The lift of a vial sampler stands in a slim column, and an arm reaches out of its front. Design the cover that keeps hands and splashes off rail, screw and motor.

Datum: the deck's top, z = 0; the arm's middle plane, x = 0; the spine's front edge, y = 0, with y toward the rear. The spine is 476 mm tall, runs from x = -27.3 to 45.5 and back to y = 67, and closes the rear itself. It has M4 threads in its side at x = 45.5: y = 52, z = 75, 246, 325 and 457. The motor stands out to y = -1.2.

The arm is 10 mm thick and sweeps from z = 3 to 422. The head behind which it hangs comes to y = -6. The cover must come off upward with the arm in place. No load but a hand leaning on it; fume-hood air. Volume: 200 a year.

With 200 a year and no load, a tool isn't worth paying for. I fold the cover from one laser-cut blank of 1.5 mm steel and paint it against the hood's air.

It is a channel 76 mm wide, 72 mm deep and 480 mm tall, with its top folded over as a lid. The front's outside is at y = -4, which leaves 2 mm to the head and 1.3 mm to the motor inside. The rear stays open, since the spine closes it.

The slot is 20 mm wide, 5 mm clear on each side of the arm. It runs from the bottom edge up to z = 437, 15 mm above the arm's highest point. Because it is open at the bottom, the cover lifts off over the arm.

A bare slot stops a hand, but not a finger or a splash from the front: above and below the arm it stands open 20 mm wide, and the arm comes down to 3 mm above the deck. So after painting, two flat brush strips 1 mm thick are stuck on the front along the slot, with bristles that reach 10 mm in from each edge and meet in the middle. Their backing is 10 mm wide, and the narrower flat beside the slot has 16 mm. The arm parts them, the cover still lifts off over it, and 1 mm of the 2 mm to the head stays free.

No plain slot that passes a 10 mm arm keeps every finger out, and bristles don't either: a finger pushed in under the arm can be crushed, and so can one above it near the top of its travel. So a 25 mm warning sign against crushed fingers is stuck on the front above the slot, where the head doesn't hide it. It warns, but it guards nothing, and I find no shape of this cover that would within the brief. Whether the sign is enough, or the lift may run only with the hood's sash shut, is for the lead engineer to choose before the lift is used. The program draws the sheet alone, so strips and sign must be ordered with it: without the strips the cover misses the brief on splashes. What still gets through in a spill is wiped off rail and screw with the machine unplugged and the cover off.

Four screws hold the side at x = 47. The other side hangs from the 43 mm bridge above the slot and lies 0.2 mm from the spine, which stops it when someone leans on it. I accept that small rattle. Cut edges longer than 19 mm are broken by 0.3 mm. A limit of 20 mm would leave the slot's top edge sharp, which is just that long.

The part in FreeCAD (millimetres):

```python
"""Column cover, drawn where it stands in the whole machine: the brief's datum lies at x = 0, y = 108, z = 225."""

import FreeCAD as App
import Part
from FreeCAD import Vector

DECK_Z = 217
DECK_T = 8
DECK_TOP = DECK_Z + DECK_T
COLUMN_X, COLUMN_Y, COLUMN_TOP, COLUMN_T = (-29, 47), (104, 176), 705, 1.5
COLUMN_SLOT, COLUMN_SLOT_TOP = 20, 662
COLUMN_SCREW_Y, COLUMN_SCREWS = 160, (682, 550, 471, 300)
CLEAR = {1.6: 1.8, 2: 2.4, 2.5: 2.9, 3: 3.4, 4: 4.5, 5: 5.5, 6: 6.6}
EDGE_BREAK = 0.3  # on cut edges that a hand meets
AFT = Vector(1, 0, 0)
FORE = Vector(-1, 0, 0)
NEAR = Vector(0, -1, 0)
UP = Vector(0, 0, 1)


def block(x, y, z):
    return Part.makeBox(x[1] - x[0], y[1] - y[0], z[1] - z[0], Vector(x[0], y[0], z[0]))


def bend(centre, start, end, t, along):
    """A square bend in sheet, with an inside radius of t, from one direction to the other about its centre."""
    middle = (start + end).normalize()
    inner, outer = t, 2 * t
    section = Part.Wire([
        Part.Arc(centre + start * outer, centre + middle * outer, centre + end * outer).toShape(),
        Part.LineSegment(centre + end * outer, centre + end * inner).toShape(),
        Part.Arc(centre + end * inner, centre + middle * inner, centre + start * inner).toShape(),
        Part.LineSegment(centre + start * inner, centre + start * outer).toShape(),
    ])
    return Part.Face(section).extrude(along)


def folded(x, y, z, t, gap=0.2):
    """A channel with its outside at x, y and z, closed at the top; the corners are relieved."""
    flat_x = (x[0] + 2 * t, x[1] - 2 * t)
    flat_z = (z[0], z[1] - 2 * t)
    between = (z[0], z[1] - t - gap)
    wall_y = (y[0] + 2 * t, y[1])
    height = UP * (flat_z[1] - flat_z[0])
    width = AFT * (flat_x[1] - flat_x[0])
    face = block(flat_x, (y[0], y[0] + t), flat_z)
    return face.multiFuse([
        bend(Vector(flat_x[0], wall_y[0], z[0]), FORE, NEAR, t, height),
        block((x[0], x[0] + t), wall_y, between),
        bend(Vector(flat_x[1], wall_y[0], z[0]), AFT, NEAR, t, height),
        block((x[1] - t, x[1]), wall_y, between),
        bend(Vector(flat_x[0], wall_y[0], flat_z[1]), NEAR, UP, t, width),
        block(x, wall_y, (z[1] - t, z[1])),
    ]).removeSplitter()


def break_edges(sheet, longer=20):
    """Breaks the long cut edges of a sheet on both sides."""
    # the long edges of a cylinder are the smooth limits of a bend
    smooth = [e for f in sheet.Faces if isinstance(f.Surface, Part.Cylinder) for e in f.Edges]
    edges = [e for e in sheet.Edges if e.Length > longer and not any(e.isSame(s) for s in smooth)]
    return sheet.makeChamfer(EDGE_BREAK, edges)


def span(middle, length):
    return middle - length / 2, middle + length / 2


cover = folded(COLUMN_X, COLUMN_Y, (DECK_TOP, COLUMN_TOP), COLUMN_T, gap=0.5)
# two brush strips, stuck on after painting, close the slot round the arm
cover = cover.cut(block(span(0, COLUMN_SLOT), span(COLUMN_Y[0], 4 * COLUMN_T), (DECK_TOP, COLUMN_SLOT_TOP)))
for z in COLUMN_SCREWS:
    cover = cover.cut(Part.makeCylinder(CLEAR[4] / 2, COLUMN_T, Vector(COLUMN_X[1], COLUMN_SCREW_Y, z), FORE))
cover = cover.removeSplitter()
cover = break_edges(cover, longer=19)  # the slot's top edge is just 20 long

result = cover
Part.show(result)
```
